Design the support that holds a sheet-metal end cover at its distance from a machine's legs.

- Datum: the leg's flat outer face; distances run outwards. The leg is an 80 mm square steel tube, wall 5.
- The cover is 1.5 mm sheet. Its inner face must stand at 48.5 mm, and it has a 10 mm hole at each support.
- A painted panel hangs in front, with its inner face at 58 mm. Nothing may touch it.
- The cover slides on straight from outside. Screws elsewhere hold it, so the support only carries and backs it.
- Load: the cover with its panels weighs about 25 kg. Allow 300 N on one support while the cover is being hung.
- Needed: 1600 a year.

One turned piece can do both jobs: a shoulder sets the distance and a pin carries the cover.

The body is 20 mm across and 48.5 long, so the sheet lies on its shoulder at the right depth. With 300 N at the middle of the sheet, 49.25 mm out, the root sees 300 × 49.25 / 785 = 19 MPa. S235 is ample, and it welds to the leg.

The pin is 8 mm across in the cover's 10 mm hole. That leaves 1 mm all round, so the posts do not fight the cover's screws. It is 6 mm long: it passes the 1.5 mm sheet and ends at 54.5 mm, 3.5 short of the panel. A 2 mm chamfer on its tip helps a fitter find the hole with a wide cover in his hands.

The post is turned in two chuckings, with a 1 mm chamfer at the welded end, and painted with the frame.

The part in CadQuery (millimetres):

```python
"""Skirt post."""

import cadquery as cq

LEAD_IN = 0.5
SHEET = 1.5
TUBE = 80
LEG_Y = 1480
ROLLER_Y = 1610  # half the distance between the rollers
LEG_SETBACK = ROLLER_Y - LEG_Y
SKIRT_Y = 40
SKIRT_POST_D, SKIRT_POST_L, SKIRT_PIN_D, SKIRT_PIN_L = 20, LEG_SETBACK - TUBE / 2 - SKIRT_Y - SHEET, 8, 6


post = (
    cq.Workplane("XY")
    .circle(SKIRT_POST_D / 2)
    .extrude(SKIRT_POST_L)
    .faces("<Z")
    .edges()
    .chamfer(1)
    .faces(">Z")
    .edges()
    .chamfer(LEAD_IN)
    .faces(">Z")
    .workplane()
    .circle(SKIRT_PIN_D / 2)
    .extrude(SKIRT_PIN_L)
    .faces(">Z")
    .edges()
    .chamfer(2)
)

result = post
```
